Each instrument has nine light guides that end in an aluminium lens bar, so 5,400 of these end pieces are needed a year. A guide has a 0.5 mm core in a 1.5 mm jacket. The bar has holes of 5 mm, 7 deep, in its underside, 9 mm or more apart, and an M3 set screw reaches each from the side, 3 above the underside. The core must end on the hole's axis, 12.5 below a lens whose flat face lies 17.5 above the underside, without any adjusting. Below the bar the guides pass through a slot 8 wide in a 6 mm deck.

Position comes from the shape, so nothing has to be focused by hand. A shoulder stops against the bar's underside, and the tip stands 5 mm beyond it, which puts the core 12.5 from the lens. The tip is 4.97 in a 5 mm hole, so it can sit only 0.015 off centre.

It is turned from 303 stainless bar, which cuts freely and takes the set screw's point without much of a dent. The tail is 7 in diameter: enough for a shoulder 1 mm wide, and still 2 mm from its neighbour and 0.5 from the slot's sides. At 10 long it stands 4 mm out below the deck, where it can be gripped.

A 1.6 bore, 13 deep from the tail, takes the jacket. Only the last 1.8 mm is bored 0.53 to centre the bare core, which keeps that fine hole short enough to drill. A 0.5 hole would be no wider than the core, which leaves no room to push the core in or for glue. At 0.53 the core can sit 0.015 off centre in the tip, so 0.03 off the axis of the bar's hole at worst.

CAD program (FreeCAD, mm):

```python
"""Fibre ferrule."""

from math import radians, tan

import FreeCAD as App
import Part
from FreeCAD import Vector

Z = Vector(0, 0, 1)
FERRULE_TAIL = (7, 10)
FERRULE_TIP = (4.97, 5)
FERRULE_BORE = (1.6, 13)
CORE_BORE = 0.53  # leaves the 0.5 core room to slide in, and for glue


def blind_bore(part, point, way, d, depth):
    """A hole that ends in the point of a 140 degree drill."""
    hole = Part.makeCylinder(d / 2, depth, point, way)
    drill_point = Part.makeCone(d / 2, 0, d / 2 * tan(radians(20)), point + way * depth, way)
    return part.cut(hole).cut(drill_point)


def turned(*steps, bore=0, z=0):
    """A round part from (diameter, length) steps, stacked along z."""
    start = z
    cylinders = []
    for d, length in steps:
        cylinders.append(Part.makeCylinder(d / 2, length, Vector(0, 0, z)))
        z += length
    part = cylinders[0].multiFuse(cylinders[1:]).removeSplitter()
    if bore:
        part = part.cut(Part.makeCylinder(bore / 2, z - start, Vector(0, 0, start)))
    return part


ferrule = turned(FERRULE_TAIL, FERRULE_TIP, bore=CORE_BORE, z=-FERRULE_TAIL[1])
ferrule = blind_bore(ferrule, Vector(0, 0, -FERRULE_TAIL[1]), Z, *FERRULE_BORE)

result = ferrule.removeSplitter()
Part.show(result)
```
